- Clamps the plastic and metal layers of a small potentiometer, together with a second one at the opposite corner.
- Datum: rear seat, z = 0, on the hole's axis; panel towards +z.
- Hole: 1.2 mm through all layers.
- Rear seat: glass-filled plastic, in a recess 2 mm wide and 0.2 deep. A head may stand up to 1 mm out of it.
- Front seat: zinc, at z 8.5. The panel lies flat at z 9.35 and must not be touched.
- Side room at the front: 1.25 mm from the axis.
- Load: clamping and handling. The knob's push, pull and torque do not pass through it.
- The layers must not crack when it is set. Lead-free.
- 4,000,000 a year.

Brittle layers ask for a low setting force, so the front end is hollow and is flared, not hammered solid. C260 brass is soft, free of lead and easily cold headed from wire; nickel plating protects it.

The shank is 1.1 mm, for a 1.2 mm hole. The head is 1.8 mm across, so it bears 0.3 mm all round on the plastic and fits the 2 mm recess. At 0.35 mm thick it stands 0.15 mm out.

A 0.7 mm bore leaves a wall of 0.2 mm to roll outwards. It goes only 0.5 mm below the front seat, so the rest of the shank stays solid. Once set, the flare is 1.65 mm across and 0.4 mm high. It bears about 0.15 mm beyond the edge of the hole, keeps within the side room, and ends 0.45 mm short of the panel.

The part in CadQuery (millimetres):

```python
"""Rivet, drawn as set. z = 0 is the head's outer face, 0.35 behind the rear seat.

PLATE_Z, MOUNT_Z, GRIP_Z and RIVET_Z count from the outer face of the cover, the rearmost layer, 0.2 behind that seat.
"""

import cadquery as cq

COVER_T, GANG, FRONT_H, PLATE_T = 0.8, 2.5, 3.75, 2.5
PLATE_Z = COVER_T + GANG + FRONT_H
MOUNT_Z = PLATE_Z + PLATE_T  # the face that seats on the panel
HEAD_ROOM_H = 0.2
RECESS_H = 0.85
RIVET_D, RIVET_HEAD_D, RIVET_HEAD_H, RIVET_BORE = 1.1, 1.8, 0.35, 0.7
CURL_D, CURL_H, CURL_RIM, HOLLOW_H = 1.65, 0.4, 0.15, 0.5
GRIP_Z = MOUNT_Z - RECESS_H
RIVET_Z = HEAD_ROOM_H - RIVET_HEAD_H  # the heads stand a little proud of the cover

r, bore, neck = RIVET_D / 2, RIVET_BORE / 2, GRIP_Z - RIVET_Z
rivet = (
    cq.Workplane("XZ")
    .moveTo(0, 0)
    .lineTo(RIVET_HEAD_D / 2 - CURL_H / 2, 0)
    .tangentArcPoint((RIVET_HEAD_D / 2, CURL_H / 2), relative=False)
    .lineTo(RIVET_HEAD_D / 2, RIVET_HEAD_H)
    .lineTo(r, RIVET_HEAD_H)
    .lineTo(r, neck)
    .lineTo(CURL_D / 2 - CURL_RIM / 2, neck)
    .lineTo(CURL_D / 2, neck + CURL_H)
    .lineTo(CURL_D / 2 - CURL_RIM, neck + CURL_H)
    .lineTo(bore, neck + CURL_H / 2)
    .lineTo(bore, neck - HOLLOW_H)
    .lineTo(0, neck - HOLLOW_H)
    .close()
    .revolve(360, (0, 0, 0), (0, 1, 0))
)

result = rivet
```
